Design the tray that holds a machine's power supplies, drives and relays, 8 kg in all, behind a 19-inch front panel 221.5 mm high. It slides on two runners 370 mm apart, between rack posts 450 mm apart. Two M6 screw heads, one on each side, stop it against the 5 mm thick posts when it is 300 mm out. Measured from the middle of the tray's lower front edge, the panel has a 104 × 64 mm switch opening centred 88.5 mm left and 130 mm up, and handles at 202 mm to each side. The rear carries a 120 mm fan (140 mm left, 125 mm up), a 28 × 48 mm mains inlet (185 mm right, 175 mm up) and a connector plate needing a 244 × 68 mm opening (70 mm right, 95 mm up). A separate lid closes top and sides and is screwed on 13 mm above the underside. Fitters work on the units from above and from the sides. Twelve a year.

Access from above and from both sides decides the shape: a floor with full-height front and rear walls, but side lips only 22 mm high. The lips stiffen the floor and take the lid's screws at 13 mm.

It is one piece of 2 mm DC01, laser-cut and folded to 440 × 550 × 219.5 mm. The walls and lips stop 5 mm short of the corners, so the folds don't run into each other. The 440 mm width leaves 5 mm to each post, which also makes room for the lid.

An M4 thread cut in 2 mm sheet would have fewer than three turns, so the lid, front panel and connector plate get holes for clinch nuts. The fan's guard is cut straight into the rear wall as nine slots 7 mm wide, which saves a separate grille. The other openings come from the same laser program.

The model, in build123d:

```python
"""Rack chassis."""

from functools import cache
from math import sqrt
from build123d import *

CLEAR = {3: 3.4, 4: 4.5, 5: 5.5, 6: 6.6, 8: 9, 10: 11}
CLINCH_NUT = {3: (6.3, 1.5, 4.2), 4: (7.9, 2, 5.4), 5: (8.7, 2, 6.4), 6: (11, 4, 8.7)}  # body, height, hole in the sheet
LOW_TOP = 180
RING_Z = 406
RACK_Z = (LOW_TOP + RING_Z) / 2
RACK_BOX = (440, 550, 219.5)
PAN_T = 2
PAN_LIP = 22
LIP_SCREW_Z = 13
LID_SCREW_Y = (40, 275, 510)
DRAW_STOP_Y = 310  # two screw heads meet the rack posts when the tray is 300 mm out
HANDLE_X = 202
HANDLE_Z = -3
HANDLE_HOLES = 122
PANEL_SCREW = (207, -102)
PLATE_AT = (-88.5, 17)
PLATE_HOLES = (120, 86)
PLATE_WINDOW = (104, 64)
RACK_UNITS = {  # width, length, height, x, y
    "48 V supply": (127, 278, 84, -145, 170), "24 V supply": (97, 159, 30, -150, 420),
    "Y drive": (40, 130, 110, -40, 420), "X drive": (40, 130, 110, 20, 420), "C drive": (40, 130, 110, 80, 420),
    "Z drive": (35, 118, 76, 140, 420), "Motion controller": (110, 130, 35, 130, 120),
    "Safety relay": (45, 100, 100, -50, 120), "First contactor": (45, 75, 80, 0, 110), "Second contactor": (45, 75, 80, 48, 110),
    "Mains terminals": (30, 60, 45, -55, 260), "Fuse block": (36, 90, 60, -12, 255), "Brake chopper": (40, 80, 40, 36, 250),
    "Earth block": (20, 70, 30, 190, 390)}
LUG_REACH = 8
IO_AT = (130, 275)
IO_HOLES = (120, 70)
FAN_HOLES = 105
RACK_FAN_AT, INLET_AT, INLET_HOLE = (-140, 125), (185, 175), (28, 48)
ENTRY_AT = (70, 95)
ENTRY_HOLES = (260, 76)
ENTRY_WINDOW = (244, 68)
EARTH_AT = (190, 470)
UP = Rot(0, 0, 0)
FRONT, BACK = Rot(90, 0, 0), Rot(-90, 0, 0)
LEFT, RIGHT = Rot(0, -90, 0), Rot(0, 90, 0)
CUT = Mode.SUBTRACT


def pm(half, middle=0):
    return middle - half, middle + half


def row(count, pitch, middle=0):
    return [middle + (k - (count - 1) / 2) * pitch for k in range(count)]


def spots(way, xs=0, ys=0, zs=0):
    """A grid of places whose z axes point out of the face."""
    xs, ys, zs = (v if isinstance(v, (list, tuple)) else [v] for v in (xs, ys, zs))
    return [Pos(x, y, z) * way for x in xs for y in ys for z in zs]


def on(frames, places, lift=0):
    """The places of a pattern on each frame, lifted along their own axes."""
    frames = frames if isinstance(frames, list) else [frames]
    return [frame * place * Pos(0, 0, lift) for frame in frames for place in places]


def block(x, y, z, mode=Mode.ADD):
    with Locations((sum(x) / 2, sum(y) / 2, sum(z) / 2)):
        Box(abs(x[1] - x[0]), abs(y[1] - y[0]), abs(z[1] - z[0]), mode=mode)


def drill(places, d, depth):
    with Locations(*places):
        Hole(d / 2, depth)


def rounded(w, h, r, plane=Plane.XY, at=((0, 0),)):
    with BuildSketch(plane) as sketch:
        with Locations(*at):
            RectangleRounded(w, h, r)
    return sketch.sketch


def slots(length, w, plane, at, turn=0):
    with BuildSketch(plane) as sketch:
        with Locations(*at):
            SlotOverall(length, w, rotation=turn)
    return sketch.sketch


def bent(points, t, plane):
    """The section of sheet that is bent along these mid-thickness points, inside radius t."""
    with BuildSketch(plane) as sketch:
        with BuildLine():
            FilletPolyline(*points, radius=1.5 * t)
        trace(line_width=t)
    return sketch.sketch


def mirrored(half):
    return [*half, *[(-u, v) for u, v in reversed(half)]]


def facing(y):
    """The XZ plane at y; it looks to the front."""
    return Plane.XZ.offset(-y)


def lug_holes(unit, z=0):
    _, length, _, x, y = unit
    return spots(UP, x, pm(length / 2 + LUG_REACH, y), z)


def unit_holes(units, z=0):
    return [hole for unit in units.values() for hole in lug_holes(unit, z)]


def fan_screws(x, y, z):
    return spots(BACK, pm(FAN_HOLES / 2, x), y, pm(FAN_HOLES / 2, z))


def side_screws(w, ys, zs):
    return spots(LEFT, -w / 2, ys, zs) + spots(RIGHT, w / 2, ys, zs)


def pan(w, d, h):
    """Floor with front wall, rear wall and two low lips."""
    m, relief = PAN_T / 2, 2 * PAN_T + 1
    extrude(bent([(m, h), (m, m), (d - m, m), (d - m, h)], PAN_T, Plane.YZ), w / 2 - relief, both=True)
    extrude(bent(mirrored([(w / 2 - m, PAN_LIP), (w / 2 - m, m)]), PAN_T, facing(d / 2)), d / 2 - relief, both=True)


def fan_guard(x, y, z):
    for dz in row(9, 12):
        extrude(slots(2 * round(sqrt(57 ** 2 - (abs(dz) + 2) ** 2)), 7, facing(y), [(x, z + dz)]), PAN_T, mode=CUT)
    drill(fan_screws(x, y, z), CLEAR[4], PAN_T)


PANEL_UP = RACK_Z - LOW_TOP
HANDLES = spots(FRONT, pm(HANDLE_X), 0, HANDLE_Z)
HANDLE_SCREWS = on(HANDLES, spots(UP, 0, pm(HANDLE_HOLES / 2)))
PANEL_SCREWS = spots(FRONT, pm(PANEL_SCREW[0]), 0, PANEL_SCREW[1])
PLATE = Pos(PLATE_AT[0], 0, PLATE_AT[1]) * FRONT
PLATE_SCREWS = spots(UP, pm(PLATE_HOLES[0] / 2), pm(PLATE_HOLES[1] / 2))
PANEL_FIXINGS = PANEL_SCREWS + on(PLATE, PLATE_SCREWS)
LID_SCREWS = side_screws(RACK_BOX[0], LID_SCREW_Y, LIP_SCREW_Z)
IO_SCREWS = spots(UP, pm(IO_HOLES[0] / 2), pm(IO_HOLES[1] / 2))
ENTRY = Pos(ENTRY_AT[0], RACK_BOX[1], ENTRY_AT[1]) * BACK
ENTRY_FIXINGS = spots(UP, pm(ENTRY_HOLES[0] / 2), pm(ENTRY_HOLES[1] / 2))
DRAW_STOPS = side_screws(RACK_BOX[0], DRAW_STOP_Y, LIP_SCREW_Z)


@cache
def make_rack_chassis():
    w, d, h = RACK_BOX
    panel = Pos(0, 0, PANEL_UP)
    with BuildPart() as chassis:
        pan(w, d, h)
        extrude(rounded(*PLATE_WINDOW, 4, Plane.XZ, [(PLATE_AT[0], PLATE_AT[1] + PANEL_UP)]), -PAN_T, mode=CUT)
        drill(on(panel, HANDLE_SCREWS), CLINCH_NUT[5][2], PAN_T)
        drill(LID_SCREWS + on(ENTRY, ENTRY_FIXINGS), CLINCH_NUT[4][2], PAN_T)
        drill(on(panel, PANEL_FIXINGS) + on(Pos(*IO_AT), IO_SCREWS), CLINCH_NUT[3][2], PAN_T)
        drill(unit_holes(RACK_UNITS) + [Pos(*EARTH_AT)], 4, PAN_T)
        fan_guard(RACK_FAN_AT[0], d, RACK_FAN_AT[1])
        block(pm(INLET_HOLE[0] / 2, INLET_AT[0]), (d - PAN_T, d), pm(INLET_HOLE[1] / 2, INLET_AT[1]), CUT)
        drill(DRAW_STOPS, CLINCH_NUT[6][2], PAN_T)
        extrude(rounded(*ENTRY_WINDOW, 6, facing(d), [ENTRY_AT]), PAN_T, mode=CUT)
    return chassis.part


result = make_rack_chassis()
```
